This small ring, one of 20,000 a year, keeps the rotor of a hollow-shaft motor from sliding out of its bearings, and it seats a sensor magnet whose field is read by a chip above. It sits on a 4.98 mm shaft and presses on the upper bearing's inner ring, 6 mm outside, with a 3 N preload plus up to 1.1 N from payload and rotor; the bearing's fixed shield starts at 6.1 mm diameter, 0.15 mm below the ring's face, and its fixed outer ring at 7.3 mm, level with that face. The magnet, 9.5 mm outside with a 5 mm bore rounded by 0.15, must rest 0.8 mm above that face, and the fixed housing round the bearing has an 8.02 mm bore up to 0.3 mm above it; everything but shield, outer ring and housing turns together, up to 800 rpm.

A collar of ordinary steel would draw off part of the sensor magnet's field, so this one is austenitic stainless 303, which is nearly non-magnetic and turns well. It is turned, reamed and parted off in one chucking, then tumbled.

The total height is 0.8 mm, as the magnet's position asks. The lowest 0.2 mm is a nose of 6 mm diameter that bears on the inner ring alone. Above it the collar widens to 7 mm, which gives the magnet a seat about 0.75 mm wide. The wider part stays 0.35 mm above the shield, 0.2 mm above the outer ring's face and 0.5 mm inside the housing.

The 5 mm bore leaves 0.02 mm on the diameter for retaining adhesive. Between its chamfers the bond is 0.6 mm long: 4.1 N over π x 4.98 x 0.6 = 9.4 mm² is 0.44 MPa. That is low for such an adhesive, so no thread or clip groove weakens the thin shaft.

The model, in CadQuery:

```python
"""Collar. Bonded under a preload of 3 N; keeps the rotor in and seats the encoder magnet"""

import cadquery as cq

MOTOR_H = 16.5
FACE_Z = 13  # mounting face of the base, over the output face
BEARING_BORE = 5
BEARING_W = 2.5
INNER_RING_D = 6
UPPER_SEAT = 2.8
UPPER_BEARING_Z = FACE_Z - UPPER_SEAT
ENCODER_H = 3
ENCODER_Z = MOTOR_H - ENCODER_H
COLLAR_D = 7
COLLAR_NOSE = 0.2  # bears on the inner ring alone
COLLAR_Z = UPPER_BEARING_Z + BEARING_W
COLLAR_H = ENCODER_Z - COLLAR_Z
FINE_EDGE = 0.1

collar = (
    cq.Workplane("XY")
    .circle(INNER_RING_D / 2)
    .extrude(COLLAR_NOSE)
    .faces(">Z")
    .workplane()
    .circle(COLLAR_D / 2)
    .extrude(COLLAR_H - COLLAR_NOSE)
    .faces(">Z")
    .workplane()
    .hole(BEARING_BORE)
)
rims = cq.selectors.RadiusNthSelector(0) + cq.selectors.RadiusNthSelector(-1)
collar = collar.edges(rims).chamfer(FINE_EDGE)

result = collar
```
